Design the front clamp for a transformer's top yoke. It also takes the coils' spring pressure and the lifting slings.

Datum: yoke-side face y = 0, forward positive; core centre x = 0; stud line z = 0. The yoke's top is at z = 18.
- M8 cross studs at x = ±186 draw it to the rear clamp, and may touch it.
- Six M5 studs in 7.5 mm insulating tubes cross 12 mm either side of x = -130, 0 and 130. They must not touch it.
- Three M6 pressure studs, welded to it before plating, hang from it at y = 14, x = -130, 0 and 130, each pushing up with 670 N.
- Two 3 mm barriers at x = ±175 have open-topped slots for it, with their bottoms at z = -16.6.
- A cleat lies below z = -29. Live cable bolts lie below z = 2, from y = 35 forward; keep 5.5 mm away.

Slings lift under its ends, up to 500 N each. The bay is 470 mm wide. 600 a year.

One folded section is enough: a 44 mm web grips the yoke, a 48 mm flange takes the pressure studs, and a 15 mm lip stiffens the flange's free edge. The lip ends at z = 8, 6 mm above the live bolts.

It is 3 mm mild steel, cut by laser, folded with one inside radius of 3 mm, and zinc-plated. At 600 a year this avoids a press tool.

The length of 420 mm leaves 33 mm outside each barrier for a sling. From the outermost M5 stud to the end is 68 mm. Even if the web worked alone, 500 × 68 / (3 × 44² / 6) = 35 MPa.

The six holes for insulated studs are 8.5 mm, so the 7.5 mm tubes keep the studs off the steel. The cross studs have plain 9 mm holes.

Two notches in the web's lower edge, 3.6 mm wide and 5 mm high, drop over the barriers with 0.3 mm of play at each side and hold them upright. The long edges and the ends are broken by 0.25 mm.

The model, in build123d:

```python
"""Front clamp. Here z = 0 is the flange's top face, 23 mm above the brief's stud line."""

from build123d import *

FRONT, REAR = SIDES = (-1, 1)
PITCH = 130
LIMB = 65  # width of limbs and lower yoke, for 1.67 T
LIMB_X = (-PITCH, 0, PITCH)
YOKE_H = 80  # the top yoke's strip is wider, and its mitres run out past the limbs
CORE_Z, WINDOW_H = 4, 166
WINDOW_Z = CORE_Z + LIMB
YOKE_Z = WINDOW_Z + WINDOW_H
YOKE_TOP = YOKE_Z + YOKE_H
CLAMP_T = 3
EDGE_BREAK = 0.25  # the clamps' cut edges are brushed before plating
TOP_Z, UPPER_L, UPPER_W, UPPER_H, LIP_H = 320, 420, 48, 44, 15  # lifting slings go under the overhanging ends
STUD_X = 186
STUD_INSET = 18
UPPER_STUD_Z = YOKE_TOP - STUD_INSET
YOKE_STUD_OFFSET = 25
TOP_STUD_OFFSET = 12
YOKE_STUD_X, TOP_STUD_X = ([x + s * offset for x in LIMB_X for s in SIDES] for offset in (YOKE_STUD_OFFSET, TOP_STUD_OFFSET))
YOKE_HOLE = 8.5
CLEARANCE = {3: 3.4, 6: 6.6, 8: 9}
BARRIER_X = 175
BARRIER_T = 3
EAR_NOTCH = 5
EAR_PLAY = 0.3
HALF = CLAMP_T / 2
UPPER_LINE = [(HALF, -UPPER_H), (HALF, -HALF), (UPPER_W - HALF, -HALF), (UPPER_W - HALF, -LIP_H)]
ON_FLOOR = (Align.CENTER, Align.CENTER, Align.MIN)


def folded(line, t, width, broken=0):
    with BuildPart() as strip:
        with BuildSketch(Plane.YZ):
            with BuildLine():
                FilletPolyline(*line, radius=1.5 * t)
            trace(line_width=t)
        extrude(amount=width / 2, both=True)
        if broken:
            rim = [*strip.faces().filter_by(Axis.X), *[strip.faces().sort_by_distance((0, *line[k]))[0] for k in (0, -1)]]
            chamfer({edge for face in rim for edge in face.edges()}, broken)
    return strip.part


def upper_clamp(broken=EDGE_BREAK):
    with BuildPart() as clamp:
        add(folded(UPPER_LINE, CLAMP_T, UPPER_L, broken))
        with Locations(Plane.XZ), Locations([(x, UPPER_STUD_Z - TOP_Z) for x in (-STUD_X, STUD_X)]):
            Hole(CLEARANCE[8] / 2)
        with Locations([(s * BARRIER_X, HALF, -UPPER_H) for s in SIDES]):  # for the barriers' ears
            Box(BARRIER_T + 2 * EAR_PLAY, CLAMP_T, EAR_NOTCH, align=ON_FLOOR, mode=Mode.SUBTRACT)
    return clamp.part


broken = EDGE_BREAK

with BuildPart() as clamp:
    add(upper_clamp(broken))
    with Locations(Plane.XZ), Locations([(x, UPPER_STUD_Z - TOP_Z) for x in TOP_STUD_X]):
        Hole(YOKE_HOLE / 2)

result = clamp.part
```
